At the top of a robot's mast, this part carries the neck's swivel and the upper shells. From the body's axis: the mast, 80 × 40 mm, is centred 70 mm behind, with M8 threads 20 mm to each side; brackets beside it, reaching 68 mm out, have M5 threads 57 mm to each side, 46 and 94 mm behind. The swivel housing is centred 22 mm behind, with a 52 mm spigot and M5 threads on a 33 mm radius, at 0, 115 and 245° from the front. A drum-shaped shell's flange, 111 mm in radius inside, comes down on top, with four M4 screws at 118 mm, 25 and 110° to each side of the front. Its door fittings reach in to 95 mm from the centreline, 30 to 110 mm ahead. Four 10 mm pillars for the next shell stand 58 mm to each side, 1 mm ahead and 22 mm behind. Leads pass 88 mm left, 30 mm behind. The upper edge of the screen's housing, 585 mm higher, may be pushed with 100 N. Twelve a year.

The push sets the thickness: 100 N at 585 mm is 58.5 N m, carried from the swivel back to the mast. Counting only the 136 mm between the brackets' outer edges, less the 52 mm hole and two 5.5 mm pillar holes, 6 mm aluminium sees 58,500/(73 × 6²/6) = 134 MPa, of a yield of 193. It also takes M4 threads for the shell directly.

The plate is a laser-cut disc of 126 mm radius, then drilled, tapped and countersunk in one jig. The disc reaches under the shell's flange. Two cut-outs at the front corners, from 92 mm outward, let the door's hinge and catch pass as the shell comes down.

The bracket screws are countersunk, because the rear pair lie at a radius of 110 mm and raised heads would hold the flange up. The swivel's hole is 52.3 mm, so the spigot centres the housing. There is also a 60 mm hole near the front.

The model, in build123d:

```python
"""Top plate."""

import math
from build123d import *

DRUM_SCREWS = (118, (25, 110, 250, 335))
SHOULDER_SCREWS = [(x, y) for x in (-58, 58) for y in (-1, 22)]  # under the neck
MAST_W = 80
MAST_Y = 70
MAST_CORE = 20
GUSSET_THREADS = [(17, -24), (17, 24)]
GUSSET_SCREWS = [(side * (MAST_W / 2 + x), MAST_Y + y) for side in (1, -1) for x, y in GUSSET_THREADS]
TOP_R = 126
TOP_T = 6
TOP_WAYS = ([(88, 30)], 20)
SWIVEL_Y = 22
HOUSING_D = 52
HOUSING_SCREWS = (33, (0, 115, 245))  # angles from the front; uneven, so that the housing goes on only one way round
CLEAR = {3: 3.4, 4: 4.5, 5: 5.5, 6: 6.6, 8: 9}
SINK = {3: 6.8, 5: 11.3}  # ISO 10642 heads


def sin(angle):
    return math.sin(math.radians(angle))


def cos(angle):
    return math.cos(math.radians(angle))


def polar(radius, azimuth):
    return radius * sin(azimuth), -radius * cos(azimuth)


def ring_of(radius, azimuths):
    return [polar(radius, a) for a in azimuths]


def pierce(points, diameter):
    """Holes in a sketch."""
    with Locations(*points):
        Circle(diameter / 2, mode=Mode.SUBTRACT)


def at_height(points, z):
    return [Pos(x, y, z) for x, y in points]


MAST_CORES = [(-MAST_CORE, 0), (MAST_CORE, 0)]
MAST_BOLTS = [(x, MAST_Y) for x, _ in MAST_CORES]
SWIVEL_SCREWS = [(x, y + SWIVEL_Y) for x, y in ring_of(*HOUSING_SCREWS)]

with BuildPart() as part:
    with BuildSketch():
        Circle(TOP_R)
        with Locations((-142, -75), (142, -75)):  # the door's hinge and catch pass here
            RectangleRounded(100, 100, 10, mode=Mode.SUBTRACT)
        pierce([(0, SWIVEL_Y)], HOUSING_D + 0.3)
        pierce(ring_of(*DRUM_SCREWS), 4)
        pierce(MAST_BOLTS, CLEAR[8])
        pierce(SHOULDER_SCREWS + SWIVEL_SCREWS, CLEAR[5])
        pierce(*TOP_WAYS)
        pierce([(0, -65)], 60)
    extrude(amount=TOP_T)
    with Locations(*at_height(GUSSET_SCREWS, TOP_T)):
        CounterSinkHole(CLEAR[5] / 2, SINK[5] / 2, TOP_T, 90)

result = part.part
```
